This part closes the rear of a crawler's dry hull, which holds hydraulic valves and works 10 m under water. Datum: the hull's inside floor, its centreline (y, left positive) and the inside of the wall's upright face.

- The hull is 674 mm wide inside. Its sides stand upright for 145 mm, then lean in to the lid's frame.
- The lid's frame is 474 mm wide. Its rear edge is 75 mm forward of the upright face, and the wall meets it 220 mm above the floor.
- Round sockets pass through at height 97: 38 mm ones at y −265, −200 and +200, and a 28 mm one at y −90.
- One more 28 mm socket stands square to the leaning face at y −170, 30 mm up its slope.
- Water presses with 0.1 MPa from outside. Every joint must be watertight.
- Fresh process water; 40 a year.

Watertightness favours few seams. Upright and slope are therefore one 3 mm sheet of stainless 304, laser-cut and bent once by 45°, which saves a weld 674 mm long.

The tallest flat field is the upright, 145 mm between floor and bend. Held at both edges, it sees 0.1 × 145²/(2 × 3²) = 117 MPa at 10 m, against a proof stress of about 210 MPa. The slope is 106 mm long and sees less.

Above the bend, both ends are cut along the hips, so the slope narrows to the lid's frame and meets the hull's leaning sides edge to edge. A small relief at each end of the bend lets the sheet fold without tearing; it is welded shut with the corner.

The socket holes are 0.2 mm larger than the sockets, so these drop in and are welded round.

The model, in CadQuery:

```python
"""Rear wall.

x runs forward, y to the left, z up, from the crawler's origin: the upright's inside face is at x = -105, the hull's inside floor at z = 388.
"""

import math
import cadquery as cq

HULL_REAR = -105
HULL_HALF = 337
FLOOR_Z = 388
SHOULDER_Z = 533
HULL_T = 3
HULL_BEND = 4
LID_X = 333
LID_LENGTH = 726
LID_WIDTH = 474
EAVES_Z = 608
LID_REAR = LID_X - LID_LENGTH / 2
SOCKET_D = 28
MAIN_SOCKET_D = 38
SLOPE_PORT = 30
REAR_PORT_Z, DRAIN_Y, UMBILICAL_Y = 485, -90, -170
REAR_MAINS = {"pressure": -265, "return": -200, "relief": 200}
SIDES = (-1, 1)  # right, left

SLOPE_START = HULL_BEND / 2  # where a shoulder's bend ends


foot = HULL_REAR
top = LID_REAR
run, rise = top - foot, EAVES_Z - SHOULDER_Z
slope_length = math.hypot(run, rise)
bend = math.atan2(run, rise)  # the slope's lean from upright

# The inside of the sloping face: x along its foot, y up the slope, z outward.
slope = cq.Plane(origin=(foot, 0, SHOULDER_Z), xDir=(0, -1, 0), normal=(-rise, 0, run))
wall_holes = [(y, REAR_PORT_Z, MAIN_SOCKET_D) for y in REAR_MAINS.values()] + [(DRAIN_Y, REAR_PORT_Z, SOCKET_D)]
slope_holes = [(UMBILICAL_Y, SOCKET_D)]

inside = [(foot, FLOOR_Z), (foot, SHOULDER_Z), (top, EAVES_Z)]
outside = [
    (foot - HULL_T, FLOOR_Z),
    (foot - HULL_T, SHOULDER_Z + HULL_T * math.tan(bend / 2)),
    (top - HULL_T * math.cos(bend), EAVES_Z + HULL_T * math.sin(bend)),
]
part = cq.Workplane("XZ").polyline(inside + outside[::-1]).close().extrude(HULL_HALF, both=True)
for (x, z), radius in ((inside[1], HULL_BEND), (outside[1], HULL_BEND + HULL_T)):
    part = part.edges(cq.selectors.NearestToPointSelector((x, 0, z))).fillet(radius)

for s in SIDES:
    # what the sloping face loses beyond its hip, which runs from the foot corner up to the rim's corner
    foot_x, top_x = s * HULL_HALF, s * LID_WIDTH / 2
    start_x = foot_x + (top_x - foot_x) * SLOPE_START / slope_length
    out = foot_x + s * 5
    hip = (
        cq.Workplane(slope)
        .workplane(offset=-1)
        .polyline([
            (start_x, SLOPE_START),
            (top_x, slope_length),
            (top_x, slope_length + 1),
            (out, slope_length + 1),
            (out, SLOPE_START),
        ])
        .close()
        .extrude(HULL_T + 2)
    )
    part = part.cut(hip)
    relief = cq.Workplane("XY").box(12, 3.2, 8).translate((foot, s * HULL_HALF, SHOULDER_Z + 1))
    part = part.cut(relief)  # bend relief, welded shut

for y, z, d in wall_holes:
    part = part.cut(
        cq.Workplane("YZ", origin=(foot, y, z)).circle(d / 2 + 0.1).extrude(2 * HULL_T, both=True)
    )
for y, d in slope_holes:
    part = part.cut(
        cq.Workplane(slope).center(-y, SLOPE_PORT).circle(d / 2 + 0.1).extrude(2 * HULL_T, both=True)
    )

result = part
```
